- Housing of a straight push-in union for two 4.0 ±0.1 mm air tubes. Both ends are alike; 500,000 a year.
- Positions are from the middle, along the tube axis. Tubes stop at 1.5 mm; air passage 2.5 mm or more.
- Seal: runs in a 7.4 mm bore from 3.2 to 5.5 mm; its free lip is 7.9 mm.
- Spacer ring, 8.6 mm across, starts at 5.5 and centres on a 45° shoulder between 8.0 and 8.6 mm diameter.
- Toothed steel ring, 8.7 mm, at 8.4.
- Metal collar: shank up to 8.7 mm across from 8.5 to 12.4, neck 8.1 mm to 13.3, then a 9.9 mm flange. It must be held for good against 63 N outward, with a factor of three, and leave no slack in the stack.
- Air at 10 bar, 30 bar without bursting; 0 to 60 °C.
- Fixes to a panel by one M3 screw square to the tubes.
- Room: 12 mm wide, 15 mm high. The whole union may weigh 5 g.

Five grams for the whole union rules out brass, so I mould the body in PBT with 30% glass. The mould parts through the tube axis and a core draws from each end. Every bore therefore widens outward, and no parting line crosses a seal surface.

A 20° funnel from 8.2 mm leads the 7.9 mm lip into its bore. Beyond it a 45° cone seats the spacer, so no flat ledge can catch the seal.

The 10.7 mm barrel leaves about 0.9 mm of wall round the 8.8 mm socket, too little to hold a press fit for years. The collar slides in loose, and the mouth, moulded flared to 11.3 mm, is closed hot into its neck and against its flange. That takes up the slack. The lip overlaps the collar's shoulder by 0.3 mm, 7.9 mm², so 189 N gives 24 MPa.

Under the 8.3 mm waist sits an eye with a 3.3 mm hole. It is 10.8 mm wide, so it meets the panel before the barrels do.

The part in build123d (millimetres):

```python
"""Body. Along X, with the eye underneath. As moulded, before it is staked, its mouths are flared."""

from math import radians, tan
from build123d import *

TUBE_D = 4
GUIDE_D = TUBE_D + 0.2
INSERTION = 15.3  # from the button's face to the tube stop
FLOW_D = 2.8
DRAFT, LEAD_IN, CORNER_R = 0.6, 0.15, 0.2
WAIST_D, WAIST_END = 8.3, 2.3
SHOULDER_D, SHOULDER = 10.5, 3.5
BARREL_D, BARREL_END = 10.7, 11.6
MOUTH_D, MOUTH = 10.3, 13.3
BLEND = 0.4
EYE_D, EYE_DROP, EYE_DRAFT, EYE_EDGE = 5.4, 4.7, 1, 0.25
EYE_W = BARREL_D + 0.1  # the eye, not the barrels, bears on a panel
EYE_HOLE_D = 3.3  # clearance for M3
GATE_D, GATE_STUB = 1.2, 0.1  # what is left of the gate, on top of the waist
SEAM_W, SEAM_H = 0.15, 0.04  # the mould's parting line
SEAL_BORE_D, SEAL_SEAT, GLAND_L = 7.4, 3.2, 2.3
FUNNEL_D, FUNNEL_ANGLE = 8.2, 20  # wider than the seal's free lip; beyond it the backing ring's seat rises at 45 degrees
SOCKET_D, GUIDE_LEAD = 8.8, 0.3
STAKE_D, STAKE_L = 8.1, 0.9  # the mouth is closed hot into the collar's neck and up against its flange
STOCK_D, STOCK_GAP = 11.3, 0.15  # as moulded the mouth is flared, and short of the flange by the stack's tolerance
RING_H = 2.9
FLANGE_H = 0.7
BUTTON_H = 1.7
BUTTON_GAP = 1.1
BUTTON_AT = MOUTH + FLANGE_H + BUTTON_GAP
FACE = BUTTON_AT + BUTTON_H
TUBE_STOP = FACE - INSERTION
RING_AT = SEAL_SEAT + GLAND_L
FUNNEL_L = (FUNNEL_D - SEAL_BORE_D) / 2 / tan(radians(FUNNEL_ANGLE))
GRAB_AT = RING_AT + RING_H


def taper(length, angle=DRAFT):
    """What a radius gains over this length."""
    return length * tan(radians(angle))


def socket_section(staked=True):
    """Half the section of one socket, along X from the body's middle to its mouth. No flat ledge lies in the seal's way in."""
    def wall(x):
        return x, SOCKET_D / 2 + taper(x - GRAB_AT)

    end, neck, funnel = MOUTH - STOCK_GAP, MOUTH - STAKE_L, RING_AT + FUNNEL_L
    if staked:
        mouth = [(MOUTH, 0), (MOUTH, STAKE_D / 2), (neck, STAKE_D / 2), wall(neck)]
    else:
        mouth = [(end, 0), (end, wall(end)[1] + LEAD_IN), wall(end - 2 * LEAD_IN)]
    seat = wall(funnel)[1] - FUNNEL_D / 2
    with BuildSketch() as socket:
        Polygon((0, 0), *mouth, (funnel + seat, FUNNEL_D / 2 + seat), (funnel, FUNNEL_D / 2),
                (RING_AT, SEAL_BORE_D / 2), (SEAL_SEAT, SEAL_BORE_D / 2 - taper(GLAND_L)),
                (SEAL_SEAT, GUIDE_D / 2 + GUIDE_LEAD), (SEAL_SEAT - 2 * GUIDE_LEAD, GUIDE_D / 2 + taper(SEAL_SEAT - TUBE_STOP)),
                (TUBE_STOP, GUIDE_D / 2), (TUBE_STOP, FLOW_D / 2 + taper(TUBE_STOP)), (0, FLOW_D / 2), align=None)
        fillet(socket.vertices().sort_by_distance((SEAL_SEAT, SEAL_BORE_D / 2, 0))[0], CORNER_R)
    return socket.sketch


staked = True

end, mouth_d = (MOUTH, MOUTH_D) if staked else (MOUTH - STOCK_GAP, STOCK_D)
eye_plane = Plane.XZ.shift_origin((0, 0, -EYE_DROP))
with BuildPart() as body:
    with BuildSketch() as outside:
        half = [(end, 0), (end, mouth_d / 2), (BARREL_END, BARREL_D / 2), (SHOULDER, SHOULDER_D / 2), (WAIST_END, WAIST_D / 2)]
        Polygon(*half, *[(-x, r) for x, r in reversed(half)], align=None)
        fillet(outside.vertices().filter_by_position(Axis.X, -SHOULDER, SHOULDER), BLEND)
    revolve(axis=Axis.X)
    with BuildSketch(eye_plane):
        Circle(EYE_D / 2)
    extrude(amount=EYE_W / 2, both=True, taper=EYE_DRAFT)
    fillet(body.edges(Select.NEW).filter_by(GeomType.BSPLINE), EYE_EDGE)
    fillet(body.faces().filter_by(Plane.XZ).edges(), EYE_EDGE)
    with BuildSketch(eye_plane):
        Circle(EYE_HOLE_D / 2)
    extrude(amount=EYE_W / 2, both=True, taper=-DRAFT, mode=Mode.SUBTRACT)
    with BuildSketch(Plane.XZ.shift_origin((0, 0, SEAM_H))):
        add(outside.sketch)
    extrude(amount=SEAM_W / 2, both=True)
    with BuildSketch(Plane.XY.offset(WAIST_D / 2 + GATE_STUB)):
        Circle(GATE_D / 2)
    extrude(amount=-2 * GATE_STUB)
    with BuildSketch():
        add(socket_section(staked))
        mirror(about=Plane.YZ)
    revolve(axis=Axis.X, mode=Mode.SUBTRACT)

result = body.part
```
